- Keeps a 2.2 kg battery in place on the floor of a robot's tub, and must come off from above when the pack is changed.
- Datum: the floor, under the pack's middle.
- Pack: 170 long, 125 wide and 72 mm high, on foam, with its top at 75.4 mm. A 5 mm foam pad on top is to be squeezed to 3.4 mm.
- Sockets on one end face begin 28 mm to either side of the middle.
- Four M4 threads in the floor, 100 mm along and 14 mm across from the middle.
- Electronics begin 77 mm to each side.
- Everything passes an opening 223 x 145 mm above.
- Braking and turning at up to 1 g: 22 N in any level direction.
- 100 a year.

One folded sheet can hold the pack in all directions, so I cut it by laser from 1.9 mm 5052-H32 and fold it as a hat with 2 mm inside radii.

The top lies 78.8 mm above the floor, which squeezes the pad to 3.4 mm. The legs stand 0.6 mm off the pack's ends. Two wings, 30 mm wide, reach 18.6 mm down its sides with the same play, so it can't slide across either.

The strap is 50 mm wide and passes between the sockets with 3 mm on each side. Its feet reach out to 106.6 mm and have 4.5 mm holes for the four screws. At 213 x 130 mm over all it lifts out of the opening, and its screws can be reached through it.

If one leg took the whole 22 N at half height, it would bend to 22 x 39 / 30 = 29 MPa.

The model, in build123d:

```python
"""Battery strap."""

from math import dist
from build123d import *

CORNERS = [(-1, -1), (-1, 1), (1, -1), (1, 1)]  # end, side
ENDS = SIDES = (-1, 1)
THIN = 1.9
FOAM_SQUEEZED = 3.4
CLEAR = {2.5: 2.9, 3: 3.4, 4: 4.5, 5: 5.5, 6: 6.6}  # clearance holes
TUB_BEND_R = 2
BATTERY = (170, 125, 72)
STRAP_W, STRAP_FOOT, STRAP_PLAY, STRAP_BOLT, STRAP_WING = 50, 21, 0.6, (100, 14), (30, 22)


def four(x, y):
    return [(end * x, side * y) for end, side in CORNERS]


def outline(points):
    """A polygon's points in counter-clockwise order, whichever way round they run."""
    area = sum(a[0] * b[1] - b[0] * a[1] for a, b in zip(points, [*points[1:], points[0]]))
    return list(points) if area > 0 else list(points)[::-1]


def corners_at(sketch, points):
    return [v for v in sketch.vertices() if any(dist((v.X, v.Y), p) < 0.01 for p in points)]


def strap_sizes():
    """Half the inside length, and the inside height over the tub's floor."""
    return BATTERY[0] / 2 + STRAP_PLAY, BATTERY[2] + 2 * FOAM_SQUEEZED


half, high = strap_sizes()
wide = BATTERY[1] / 2 + STRAP_PLAY
with BuildPart() as strap:
    with BuildSketch(Plane.XZ) as section:
        inside = [(half + STRAP_FOOT, 0), (half, 0), (half, high)]
        outside = [(half + THIN, high + THIN), (half + THIN, THIN), (half + STRAP_FOOT, THIN)]
        Polygon(*outline(inside + [(-x, z) for x, z in inside[::-1] + outside[::-1]] + outside), align=None)
        for points, radius in (([inside[2], outside[1]], TUB_BEND_R), ([inside[1], outside[0]], TUB_BEND_R + THIN)):
            fillet(corners_at(section, [(end * x, z) for x, z in points for end in ENDS]), radius)
    extrude(amount=STRAP_W / 2, both=True)
    with BuildSketch(Plane.YZ) as section:
        rim = [(wide, high), (wide, high - STRAP_WING[1]), (wide + THIN, high - STRAP_WING[1]), (wide + THIN, high + THIN)]
        Polygon(*outline(rim + [(-y, z) for y, z in rim[::-1]]), align=None)
        for (y, z), radius in ((rim[0], TUB_BEND_R), (rim[3], TUB_BEND_R + THIN)):
            fillet(corners_at(section, [(side * y, z) for side in SIDES]), radius)
    extrude(amount=STRAP_WING[0] / 2, both=True)
    with Locations(*four(*STRAP_BOLT)):
        Hole(CLEAR[4] / 2, 2 * THIN)

result = strap.part
```
